Eight motor leads leave a robot's elbow housing through a slit rubber grommet, and something has to hold that grommet in when the leads tug. That is this part.

All sizes are about the grommet's axis. The grommet's rim is 48 mm across and 3 mm thick. It lies in a recess 49 mm across and 2.6 mm deep in a flat machined face 70 mm across. The leads stay within a 35 mm circle and bend away just outside. The housing has four M4 threads, 8.5 mm deep, on a 59 mm circle at 45° to the vertical. The part is put on before the leads are drawn through and plugged in, so it needn't open. Spatter and splashes reach it. Quantity: 2,000 a year.

The rim stands 0.4 mm out of its recess, so a flat ring screwed down on the face squeezes the rubber by exactly that much and seals it. No step or spacer is needed.

The ring is 70 mm across, like the face, and laser cut from 3 mm aluminium 5052-H32, then painted. With 3 mm under the head, an M4 × 10 screw has 7 mm in the thread and doesn't bottom.

The hole in the middle is 40 mm. It clears the 35 mm circle of leads by 2.5 mm all round, and still covers 4 mm of the grommet's rim, so the rubber can't pull through. The sheet's edges are tumbled because leads bend away next to them.

Four 4.5 mm holes on the 59 mm circle leave 3.2 mm of metal to the outer edge.

CAD program (CadQuery, mm):

```python
"""Cable plate. The grommet's axis lies at x = 112, y = 66, measured from the axis of the robot's elbow; z runs through the sheet."""

import cadquery as cq

CLEAR = {3: 3.4, 4: 4.5, 5: 5.5, 6: 6.6, 8: 9, 10: 11, 12: 13.5, 14: 15.5, 16: 18}

GROMMET = (112, 66)
GROMMET_HOLE = 42
CABLE_PLATE_D, CABLE_PLATE_SCREWS = 70, (59 / 2, 45, 360, 4)  # screws: radius, start angle, sweep, count

PLATE_GAUGE = 3

result = (
    cq.Workplane("XY", origin=(*GROMMET, 0))
    .circle(CABLE_PLATE_D / 2)
    .circle((GROMMET_HOLE - 2) / 2)
    .polarArray(*CABLE_PLATE_SCREWS)
    .circle(CLEAR[4] / 2)
    .extrude(PLATE_GAUGE)
)
```
